- Lit dome on the outer side of a toy robot's shoulder, one on each side: 200,000 a year.
- It shows through a round hole, 25.3 mm across, in a wall 1.2 mm thick. Datum: the hole's axis and the wall's inner face.
- Inside, the wall is flat only up to 13.6 mm from the axis; then a round corner begins.
- It has to hold a 3 mm lamp on the axis, with a flange 3.8 mm across and 1 mm thick, and its body 4.2 mm beyond the flange.
- A child pushes and pulls at it, and the toy falls from 0.9 m. It must never come out through the hole.

Because the dome must not come out, it goes in from inside and a flange holds it behind the wall. The flat face ends at 13.6 mm, so the flange has a radius of 13.5 mm. That laps the hole's edge by 0.85 mm, which is cemented.

Translucent ABS, injection moulded, lets the light through and bonds to the shoulder. The body is 25 mm across in the 25.3 mm hole. Above it a ball of 11.5 mm radius, with a 1.4 mm wall, rises to 15.7 mm over the flange.

The lamp needs no holder of its own: a tube hangs from the crown, with a 3.08 mm bore. The lamp's flange stops on the tube's mouth, 8 mm up, and its tip then ends 2.1 mm under the crown. Three fine rings are moulded round the outside as ornament. The flange is the parting line, and the mould opens along the axis. Fully round beads would catch in it: under the widest point of the lowest and the middle one the surface would draw in again, by 0.08 and 0.07 mm. So each ring is round only above its widest point, and from there runs straight down to the body, with 1 degree of draft.

The model, in build123d:

```python
"""Shoulder dome. It stands on the inside of the shoulder's outer wall."""

import math
from build123d import *

COVER = 1.2
RIB_DRAFT = 0.6
BOND = 0.08


def polar(radius, angle, centre=(0, 0)):
    return centre[0] + radius * math.cos(math.radians(angle)), centre[1] + radius * math.sin(math.radians(angle))


LENS_T = 1.4
LED_D = 3
DOME_D, DOME_HIGH, DOME_LAMP = 25, 14.5, 8
DOME_RINGS = (40, 62)  # their latitudes


def slope(angle):
    return math.tan(math.radians(angle))


def post(plane, spot, z0, z1, d, draft=RIB_DRAFT):
    """A round post or hole from z0 to z1, d across at z0, narrowing by its draft."""
    base = Plane(plane.from_local_coords((spot[0], spot[1], z0)), plane.x_dir, plane.z_dir * math.copysign(1, z1 - z0))
    length = abs(z1 - z0)
    return Solid.make_cone(d / 2, d / 2 - length * slope(draft), length, base) if draft else Solid.make_cylinder(d / 2, length, base)


def lamp_socket(plane, spot, mouth, end):
    """A tube for a 3 mm LED, from its mouth to the lens."""
    way = math.copysign(1, end - mouth)
    return post(plane, spot, mouth, end, LED_D + 2.2, -1) - post(plane, spot, mouth, end + way, LED_D + BOND, 0)


r, top, ball = DOME_D / 2, COVER + DOME_HIGH, DOME_D / 2 - 1
base = top - ball
with BuildPart() as dome:
    with BuildSketch(Plane.XZ):
        with BuildLine():
            Polyline((ball, base), (r - 0.1, base - 0.6), (r, 0), (r + 1, 0), (r + 1, -1.2), (r - 2.2, -1.2), (ball - LENS_T, base))
            for less in (0, LENS_T):
                CenterArc((0, base), ball - less, 0, 90)
            Line((0, top), (0, top - LENS_T))
        make_face()
    revolve(axis=Axis.Z)
    for radius, z, bead in [(ball + 0.25, base - 0.2, 0.55), *[(*polar(ball - 0.15, angle, (0, base)), 0.45) for angle in DOME_RINGS]]:
        with BuildSketch(Plane.XZ):  # round on top, and straight below its widest point, so that it leaves the mould
            with BuildLine():
                CenterArc((radius, z), bead, 0, 180)
                Polyline((radius - bead, z), (radius - bead, z - bead), (radius + bead + bead * slope(1), z - bead), (radius + bead, z))
            make_face()
        revolve(axis=Axis.Z)
    add(lamp_socket(Plane.XY, (0, 0), DOME_LAMP, top - 1))

result = dome.part
```
